This is the front end of a 50 W servo motor, 60,000 a year: it bolts to the machine and carries the front bearing. Measured from the mounting face, with the shaft as axis, it meets the machine with a 40 mm square, a 30 h7 pilot 2.5 mm high and two M4 bolts at (16.3, 16.3) and (-16.3, -16.3); a 10 x 22 x 6 bearing from 0 to 6 mm behind the face, with a 1.2 mm wave washer before it and a 9.5 mm shaft collar passing through; and a moulded housing at 5 mm, with a 26 mm register 1.5 mm deep and an O-ring of 28 mm bore. Two M3 tie screws arrive at (-16.8, 16.8) and (16.8, -16.8), a 2.06 mm earth pin enters 2.5 mm deep at (-13.5, 13.5), the rotor turns from 6.7 mm on, and the bearing brings 149 N sideways at up to about 80 °C.

The bearing's outer ring must slide and yet stay centred when hot, so the flange is mild steel, which grows with the ring; the seat is 22.01 mm. Aluminium would more than double that 0.01 mm of play over a 60 K rise.

A forged blank saves cutting pilot and spigot out of thick square bar. Turning then gives the pilot, the seat and a 25.96 mm spigot, 1.3 mm high, which bottoms on neither the register nor the rotor. About 2 mm of steel is left round the bearing in the spigot. The floor under the wave washer is 1.3 mm thick, with a 10.5 mm hole that clears the collar by 0.5 mm a side.

The mounting holes are 4.5 mm. The M3 threads run through the full 5 mm. The earth pin's hole is reamed to 2 mm for a press fit and ends 0.9 mm short of the mounting face, so that face stays closed. Zinc plating protects the outside.

CAD program (FreeCAD, mm):

```python
"""Flange."""

import math
import FreeCAD as App
import Part
from FreeCAD import Vector

HALF = 20  # half the frame size
CORNER_R = 2.5
LEAD_IN = 0.3
REGISTER_PLAY = 0.04
MOUNT_PCD, MOUNT_HOLE = 46, 4.5  # 40 mm servo flange, for two M4 bolts
MOUNT = MOUNT_PCD / 2 * math.cos(math.radians(45))
MOUNT_HOLES = [(MOUNT, MOUNT), (-MOUNT, -MOUNT)]
TIE = 16.8
TIE_HOLES = [(-TIE, TIE), (TIE, -TIE)]
TIE_D = 3
FLANGE_T = 5
PILOT_D = 30
PILOT_H = 2.5
SHAFT_HOLE = 10.5
SPIGOT_D, SPIGOT_H = 26, 1.3
FRONT_BEARING = (10, 22, 6, 13.8)  # 6900
FRONT_BEARING_AT = 0
SEAT_PLAY = 0.01
SEAT_LEAD = 0.6
FRONT_SEAT = FRONT_BEARING[1] + SEAT_PLAY
WAVE_H = 1.2
BACK_U = 18
LINK_D = 2.06
LINK_SEAT = 2
LINK_ANGLE = 135
LINK_REAM_DEEP, LINK_DRILL, LINK_DRILL_DEEP = 3, 1.85, 3.5
LINK_U = BACK_U + LINK_D / 2
LINK = (LINK_U * math.cos(math.radians(LINK_ANGLE)), LINK_U * math.sin(math.radians(LINK_ANGLE)))


def turned(points):
    """The solid of revolution about Z of a closed profile of (radius, z) points."""
    wire = Part.makePolygon([Vector(x, 0, z) for x, z in points + points[:1]])
    return Part.Face(wire).revolve(Vector(0, 0, 0), Vector(0, 0, 1), 360)


def link_seat(face, way):
    """The reamed blind hole for one end of the earth link; way is the direction into the metal."""
    r, drill = LINK_SEAT / 2, LINK_DRILL / 2
    hole = turned([(x, way * z) for x, z in ((0, 0), (r + LEAD_IN / 2, 0), (r, LEAD_IN / 2), (r, LINK_REAM_DEEP), (drill, LINK_REAM_DEEP), (drill, LINK_DRILL_DEEP),
                                             (0, LINK_DRILL_DEEP + 0.3 * LINK_DRILL))])
    return hole.translated(Vector(*LINK, face))


floor, end, seat = FRONT_BEARING_AT - WAVE_H, FLANGE_T + SPIGOT_H, FRONT_SEAT / 2
pilot, spigot, earth = PILOT_D / 2, (SPIGOT_D - REGISTER_PLAY) / 2, link_seat(FLANGE_T, -1)

flange = Part.makeBox(2 * HALF, 2 * HALF, FLANGE_T, Vector(-HALF, -HALF, 0))
flange = flange.makeFillet(CORNER_R, [e for e in flange.Edges if e.BoundBox.ZLength > FLANGE_T / 2])

# pilot and spigot
flange = flange.fuse(turned([(0, -PILOT_H), (pilot - LEAD_IN, -PILOT_H), (pilot, LEAD_IN - PILOT_H), (pilot, FLANGE_T), (spigot, FLANGE_T),
                             (spigot, end - LEAD_IN), (spigot - LEAD_IN, end), (0, end)])).removeSplitter()

# shaft passage and bearing seat
flange = flange.cut(turned([(0, -PILOT_H), (SHAFT_HOLE / 2, -PILOT_H), (SHAFT_HOLE / 2, floor), (seat, floor), (seat, end - SEAT_LEAD), (seat + SEAT_LEAD, end), (0, end)]))

for places, d in ((MOUNT_HOLES, MOUNT_HOLE), (TIE_HOLES, TIE_D)):
    sink = d / 2 + LEAD_IN / 2
    for x, y in places:
        flange = flange.cut(Part.makeCylinder(d / 2, FLANGE_T, Vector(x, y, 0)))
        flange = flange.cut(Part.makeCone(sink, 0, sink, Vector(x, y, 0)))

flange = flange.cut(earth)

result = flange.removeSplitter()
Part.show(result)
```
